A drill head slides sideways along a beam, and one key between the two takes the whole drilling thrust.

- The head's back plate is 152.4 mm wide and has a slot 9.5 mm wide and 4.75 mm deep right across it.
- The beam's slot is 9.6 mm wide and 5 mm deep. The key must slide in it without touching its floor.
- Two M4 x 12 screws come through the back plate, 70 mm either side of its middle. They reach 8.45 mm into the key and may not stand out of it.
- Thrust: 1,990 N, square to the slot.
- The key is slid a few times a week, among oil and fine chips.
- 60 a year.

Key steel is sold bright and to size, so a 9.5 mm square bar of C45 needs no milling. It fills the plate's slot, has 0.1 mm of play in the beam's and stays 0.25 mm off its floor.

I use the plate's full width, 152.4 mm. The flank pressure is then 1,990 / (152.4 x 4.75) = 2.7 MPa, and the long guide keeps the head from cocking as it is pushed along. A short key would carry the load too, but would steer the head less well.

The two M4 holes are tapped right through, which leaves no blind bottoms to clear. The screws end about 1 mm below the sliding face. After sawing and tapping, the bar is tumbled to take off burrs that would score the beam, then oiled.

The part in CadQuery (millimetres):

```python
"""Slide key."""

import cadquery as cq

KEY_SQ = 9.5
CARRIAGE_W = 152.4
KEY_SCREW_X = 70
SCREW_D = 4
MOUTH_D = SCREW_D + 0.6

KEY_SCREWS = [(0, x) for x in (-KEY_SCREW_X, KEY_SCREW_X)]

result = (
    cq.Workplane("XY")
    .box(KEY_SQ, KEY_SQ, CARRIAGE_W, centered=(True, True, False))
    .faces("<X")
    .workplane(origin=(0, 0, CARRIAGE_W / 2))
    .pushPoints(KEY_SCREWS)
    .cskHole(SCREW_D, MOUTH_D, 90)
)
```
